Inside the robot's head, one part has to carry the face, the helmet, both ears and a camera on top of the nodding mechanism.

Datum: the level on which it rests, neck axis, front −y. It rests on two posts with M3 nuts at (±9, ±30), and on lugs of the face and nape at (±48, −62) and (±40, 32), which take 2.9 mm screws from above. Each ear is held by two M3 screws from outside, at y −4 and 10, 22 up; they clamp the helmet's wall, whose inner face is at x ±77.5.

The camera's back lies at y −109, with M3 threads at x ±10, 32 up. Leads come up in a bush for a 14 mm hole at (0, 45). The head's inside is ±79 wide and runs from −117 to 82.

A push on an ear may reach 55 N. Keep it light. 100 a year.

All these neighbours meet at one level or at three upright faces, so a flat plate with three tabs bent up square reaches them all. I use 5052 aluminium, 2.66 mm thick: it bends well and keeps the moving head light.

The side tabs stand with their outer faces at ±77.5, against the helmet's wall. They are 28 mm wide and have two pressed-in M3 nuts each, because nobody can hold a nut inside a closed head. An ear push of 55 N at 22 mm bends a tab with 1,210 N mm, 37 MPa, a fifth of what the sheet yields at.

The front tab, 32 mm wide, has its face at −109 and two clearance holes for the camera's screws. The plate itself has clearance holes over posts and lugs, the 14 mm lead hole, and two 24 mm openings. Its corners are cut back to follow the head's round inside.

The part in OpenSCAD (millimetres):

```openscad
// Head plate.

$fn = 96;

EAR_Y = 3;
EAR_Z = 1419;
EAR_SEAT = 80;
EAR_WEB = 2.5;
EAR_SCREWS = [[-7, 11], [7, 11]];
SHEET = 2.66;
LEAD_HOLE = 14;
HEAD_LEAD_Y = 45;
HEAD_PLATE_Z = 1408;
CAMERA_Y = -109;
CAMERA_Z = 1440;
CAMERA_SCREWS = 20;
HEAD_LUGS = [[-48, -62], [48, -62], [-40, 32], [40, 32]];
HEAD_BRACKET_SCREWS = [for (x = [-9, 9], y = [-30, 30]) [x, y]];
CLEAR_3 = 3.4;   // clearance hole
CLINCH_3 = 4.2;  // self-clinching nut: shank

t = SHEET;
bend_radius = t;  // inside a bend
side = EAR_SEAT - EAR_WEB;
tab = 14;
ear_height = EAR_Z - HEAD_PLATE_Z + EAR_SCREWS[0][1];
lens = CAMERA_Z - HEAD_PLATE_Z;
eps = 0.5;

// Round holes in a flat.
module holes(points, d) {
    for (p = points) translate(p) circle(d = d);
}

module flat() {
    difference() {
        offset(r = 5) offset(delta = -5)
            polygon([[-22, -92], [22, -92], [56, -70], [56, 42],
                     [20, 58], [-20, 58], [-56, 42], [-56, -70]]);
        holes(concat(HEAD_LUGS, HEAD_BRACKET_SCREWS), CLEAR_3);
        holes([[0, HEAD_LEAD_Y]], LEAD_HOLE);
        holes([[-33, -6], [33, -6]], 24);
    }
}

// Sheet that runs along x from start and bends up, its outer face at outside.
module bend_section(start, outside, height) {
    c = [outside - t - bend_radius, t + bend_radius];
    polygon(concat(
        [[start, 0]],
        [for (a = [-90:3:0]) c + (t + bend_radius) * [cos(a), sin(a)]],
        [[outside, height], [outside - t, height]],
        [for (a = [0:-3:-90]) c + bend_radius * [cos(a), sin(a)]],
        [[start, t]]
    ));
}

// A square flange with its two free corners rounded.
module flange(start, outside, width, height, r = 4) {
    intersection() {
        rotate([90, 0, 0])
            linear_extrude(width + 2 * eps, center = true)
                bend_section(start, outside, height + eps);
        rotate([90, 0, 90])
            linear_extrude(outside + eps)
                hull() {
                    translate([-width / 2, -eps]) square([width, 1]);
                    for (s = [1, -1])
                        translate([s * (width / 2 - r), height - r]) circle(r);
                }
    }
}

difference() {
    union() {
        linear_extrude(t) flat();

        // ears
        translate([0, EAR_Y, 0])
            for (a = [0, 180])
                rotate(a) flange(50, side, 2 * tab, ear_height + 6);

        // camera flange
        rotate(-90) flange(80, -CAMERA_Y, 2 * tab + 4, lens + 16);
    }

    // nuts in both ears
    for (p = EAR_SCREWS)
        translate([0, EAR_Y + p[0], EAR_Z - HEAD_PLATE_Z + p[1]])
            rotate([0, 90, 0])
                cylinder(h = 2 * (side + eps), d = CLINCH_3, center = true);

    // camera screws
    for (s = [1, -1])
        translate([s * CAMERA_SCREWS / 2, CAMERA_Y - eps, lens])
            rotate([-90, 0, 0])
                cylinder(h = t + 2 * eps, d = CLEAR_3);
}
```
